Design the anchorage for a cabinet door's hinges inside a square steel post, which is open only at its ends until it is built into the frame. The post has 3 mm walls and is 57.5 mm wide inside; taking the door's mid-height as datum, two hinges with leaves 8 mm thick are centred 308 mm above and below, each held by two M6 × 20 countersunk screws 22 mm above and below its own centre, all on one upright line 17.75 mm from the post's inner wall on the door side. The door weighs about 11 kg and is 706 mm wide, so when open it pulls at the upper hinge with 62 N (108 N × 353 / 616); it is used outdoors, and 100 pads are made a year.

Nobody can hold a nut inside a closed post, and its 3 mm wall would give an M6 screw only three turns of thread. A tapped flat bar behind the wall gives six. The screw reaches 9 mm past the wall (20 - 8 - 3), enough to fill the bar's 6.35 mm.

The bar is 25.4 mm wide, so it stays 5 mm clear of the post's side wall and 2 mm clear of the rounded inner corner. It is 700 mm long and serves both hinges: all four threads keep their spacing in one piece, and it can be lowered in from the top. The outermost threads are 20 mm from its ends.

It is sawn from S235 and tapped first, then plug welded through the post's wall before the frame is coated. Midway between each pair of threads the bar is left solid for that weld. The door's 62 N is a light load for these screws.

The model, in CadQuery:

```python
"""Hinge pad."""

import cadquery as cq

LIP, LIP_T = 25.4, 6.35  # width and thickness of the flat bar
HINGE_PAD_L = 700
HINGE_HOLE = 22
DOOR_HINGE_V = 308

DOOR_HINGE_SCREW_V = [side * DOOR_HINGE_V + v for side in (-1, 1) for v in (-HINGE_HOLE, HINGE_HOLE)]

result = (
    cq.Workplane("XY")
    .rect(LIP, HINGE_PAD_L)
    .extrude(-LIP_T)
    .pushPoints([(0, v) for v in DOOR_HINGE_SCREW_V])
    .hole(6)
)
```
